Lower half of a hand-held infrared remote. Datum: its underside z=0, centre x=y=0, mm.

- Face plate: rests at z 13.5, outline 140×31, corners 3. A tongue 1.2 deep hangs 1.65 inside the outline. Posts Ø4.6 come down to z 7 at (64,−6) and (−65,0), each for a pan-head tapping screw ST2.2×6.5 from below.
- Circuit board: x −12 to 60, y ±12.7, underside z 11; holes Ø2 at (3.5,10) and (47,−9.5). A keypad on it has holes Ø1.9 at the same places. Thumbs press here.
- Lamp Ø3 looking out of the +x end at y 5, z 10.75.
- Two AAA cells side by side, axes y ±5.25, z 7, between x −61 and −13.5.
- Contact plates 0.15 thick, z 1.9–13.3: one 19.8 wide at x −61, two 9.3 wide at x −13.5, with leads to the board.
- Cell cover: flush underneath, 20.9 wide, from the −x end to x −13; slides 4.3 outward. Lugs 4 long at x −51 and −20 reach y ±11.5. A pip on its upper face, Ø2.2 and 0.6 high at (−66.2,0), must click into the case to keep it from sliding off.

100,000 a year.

The outline is fixed by the face plate, so the work lies in the floor and the ribs. I mould the case in ABS with 1.5 mm walls that lean by 2 degrees.

Short ribs stand in from the side walls under the board, up to z 11, so a thumb's push goes into the walls. Two pegs, 1.8 mm across at the tip, locate board and keypad together.

Two cross walls close the cell bay. Slotted rails beside them take the contact plates from above without screws, and slots in one wall let the leads through.

The cover's opening has four notches for its lugs. After sliding, the lugs lie on the floor. Over the cover's tail the floor steps up to z 2.8, so the case stays closed there.

Posts with sunk wells meet those of the face plate and hide two screws. The rim of the well at (−65,0) also catches the cover's pip. The lamp's notch has sides leaning by 3.5 degrees, so the mould shuts there without a side core.

The model, in FreeCAD:

```python
"""Remote case."""

import math
import FreeCAD as App
import Part
from FreeCAD import Vector

THIN = 1.5
DRAFT = 1.0
SHUT_OFF = 3.5  # the lean of an opening along which the halves of a mould shut on each other
REMOTE_L, REMOTE_W, REMOTE_H, REMOTE_R = 140.0, 31.0, 15.0, 3.0
FACE_Z = REMOTE_H - THIN
REMOTE_BOARD_Z = 11.0
REMOTE_SCREWS = [(64, -6), (-65, 0)]
REMOTE_POST_Z = 7.0
BAY_X = (-61.0, -13.5)
BAY_W = 21.2
CELL_D = 10.3
CELL_Z = 7.0
IR_LED_Y = 5.0
CELL_Y = CELL_D / 2 + 0.1
RAIL_Z = 4.2
CONTACT_W = 9.3
CONTACT_X = (-5.1, 6.3)
LID_LUGS, LID_LUG_L, LID_LUG_REACH, LID_SLIDE, LID_ROOF = (-51.0, -20.0), 4.0, 0.9, 4.3, 2.8  # the cells' lid slides toward the end to come off


def rect(x0, x1, y0, y1, z, r=0.0):
    if not r:
        return Part.makePolygon([Vector(x0, y0, z), Vector(x1, y0, z), Vector(x1, y1, z), Vector(x0, y1, z), Vector(x0, y0, z)])
    centres = [(x1 - r, y1 - r), (x0 + r, y1 - r), (x0 + r, y0 + r), (x1 - r, y0 + r)]
    arcs = [Part.makeCircle(r, Vector(x, y, z), Vector(0, 0, 1), 90 * i, 90 * i + 90) for i, (x, y) in enumerate(centres)]
    edges = []
    for i, arc in enumerate(arcs):
        following = arcs[(i + 1) % 4]
        edges += [arc, Part.makeLine(arc.Vertexes[-1].Point, following.Vertexes[0].Point)]
    return Part.Wire(edges)


def drafted(x0, x1, y0, y1, z0, z1, draft=DRAFT, r=0.0):
    """A prism that has the outline at z0 and narrows toward z1."""
    x0, x1 = sorted((x0, x1))
    y0, y1 = sorted((y0, y1))
    if not draft and not r:
        return Part.makeBox(x1 - x0, y1 - y0, abs(z1 - z0), Vector(x0, y0, min(z0, z1)))
    d = abs(z1 - z0) * math.tan(math.radians(draft))
    far = rect(x0 + d, x1 - d, y0 + d, y1 - d, z1, r - d if r else 0.0)
    return Part.makeLoft([rect(x0, x1, y0, y1, z0, r), far], True, True)


def post(places, d, z0, z1, draft=DRAFT, turn=0):
    """Round bosses or cored holes, d across at z0 and narrower toward z1, with their seams at the angle turn."""
    high = abs(z1 - z0)
    way = Vector(0, 0, math.copysign(1, z1 - z0))
    shapes = []
    for x, y in places:
        base = Vector(x, y, z0)
        if draft:
            shape = Part.makeCone(d / 2, d / 2 - high * math.tan(math.radians(draft)), high, base, way)
        else:
            shape = Part.makeCylinder(d / 2, high, base, way)
        if turn:
            shape.rotate(base, Vector(0, 0, 1), turn)
        shapes.append(shape)
    return shapes


def remote_prism(inset, z0, z1):
    return drafted(inset - REMOTE_L / 2, REMOTE_L / 2 - inset, inset - REMOTE_W / 2, REMOTE_W / 2 - inset, z0, z1, 2, max(REMOTE_R - inset, 0.6))


REMOTE_PEGS = [(3.5, 10), (47, -9.5)]  # locate board and keypad


def remote_body():
    body = remote_prism(0, FACE_Z, 0)
    return body.makeFillet(1.5, [e for e in body.Edges if e.CenterOfMass.z < 0.1])


def bay_opening():
    """The lid's place in the floor, with the notches through which its lugs go in, and one for its gate's scar."""
    opening = drafted(-REMOTE_L / 2 - 1, BAY_X[1] + 0.6, -BAY_W / 2, BAY_W / 2, 0, THIN, 0)
    notches = [drafted(BAY_X[1], BAY_X[1] + 1.1, -2.2, 2.2, 0, THIN, 0)]
    for x in LID_LUGS:
        reach = BAY_W / 2 + LID_LUG_REACH + 0.2
        notches.append(drafted(x - LID_SLIDE - LID_LUG_L / 2 - 0.2, x - LID_SLIDE + LID_LUG_L / 2 + 0.2, -reach, reach, 0, THIN, 0))
    return opening.multiFuse(notches).removeSplitter()


def lamp_notch():
    return drafted(REMOTE_L / 2 - 3, REMOTE_L / 2 + 1, IR_LED_Y - 2.2, IR_LED_Y + 2.2, FACE_Z, REMOTE_BOARD_Z - 2.5, SHUT_OFF)


def remote_room():
    """The room inside the case, less its ribs, with their roots and the floor's edge rounded."""
    ribs = []
    for x in (BAY_X[0] - 0.8, BAY_X[1] + 0.8):  # the ends of the cells' bay
        ribs.append(drafted(x - 0.8, x + 0.8, -REMOTE_W / 2, REMOTE_W / 2, THIN, FACE_Z, 0.6))
    for places, reach in (((3.5, 19, 33, 47), 8), ((BAY_X[0] + 19, BAY_X[1] - 19), BAY_W / 2 + 0.05)):  # ribs under the keys, and beside the cells
        for x in places:
            for side in (-1, 1):
                ribs.append(drafted(x - 0.6, x + 0.6, side * reach, side * REMOTE_W / 2, THIN, FACE_Z, 0.6))
    room = remote_prism(THIN, FACE_Z, THIN).cut(ribs)
    edges = []
    for e in room.Edges:
        c = e.CenterOfMass
        root = c.z < FACE_Z - 1 and abs(c.y) > 12 and abs(c.x) < REMOTE_L / 2 - 4
        if root or c.z < THIN + 0.1:
            edges.append(e)
    room = room.makeFillet(THIN / 2, edges)
    # the board lies over the ribs, from wall to wall
    over = drafted(5 - REMOTE_L / 2, REMOTE_L / 2 - 5, THIN - REMOTE_W / 2, REMOTE_W / 2 - THIN, FACE_Z, REMOTE_BOARD_Z, 2)
    return over.fuse(room).removeSplitter()


case = remote_body().cut(remote_room())
case = case.fuse(drafted(1.2 - REMOTE_L / 2, BAY_X[0] - 0.8, -BAY_W / 2 - 1.3, BAY_W / 2 + 1.3, THIN, LID_ROOF))  # the floor steps up over the lid's tail
for x, way in zip(BAY_X, (1, -1)):  # rails into which the contacts slide
    case = case.fuse(drafted(x - 0.2 * way, x + 1.58 * way, -11.3, 11.3, THIN, RAIL_Z, 0.6))
    for y in (-CELL_Y, CELL_Y):
        case = case.cut(drafted(x, x + 2 * way, y - 3.4, y + 3.4, RAIL_Z, THIN, 0.6))
    for y, wide in [(0, 2 * CELL_Y + CONTACT_W)] if way > 0 else [(-CELL_Y, CONTACT_W), (CELL_Y, CONTACT_W)]:
        case = case.cut(drafted(x - 0.04 * way, x + 0.56 * way, y - wide / 2 - 0.12, y + wide / 2 + 0.12, RAIL_Z, CELL_Z + CONTACT_X[0], 0.6))
for side in (-1, 1):  # slots for the contacts' leads
    case = case.cut(drafted(BAY_X[1] - 0.5, BAY_X[1] + 2.2, side * 2.8, side * 6.4, REMOTE_BOARD_Z, CELL_Z))
case = case.fuse(post(REMOTE_PEGS, 2.4, THIN, REMOTE_BOARD_Z, 0.6, turn=90))  # the seams lie within the ribs
case = case.fuse(post(REMOTE_PEGS, 1.8, REMOTE_BOARD_Z, FACE_Z - 0.2, 0))
case = case.fuse(post(REMOTE_SCREWS, 7, THIN, REMOTE_POST_Z))
case = case.cut(post(REMOTE_SCREWS, 4.8, 0, REMOTE_POST_Z - THIN))
case = case.cut(post(REMOTE_SCREWS, 2.5, REMOTE_POST_Z, REMOTE_POST_Z - THIN, 0))
case = case.cut([bay_opening(), lamp_notch()])

result = case.removeSplitter()
Part.show(result)
```
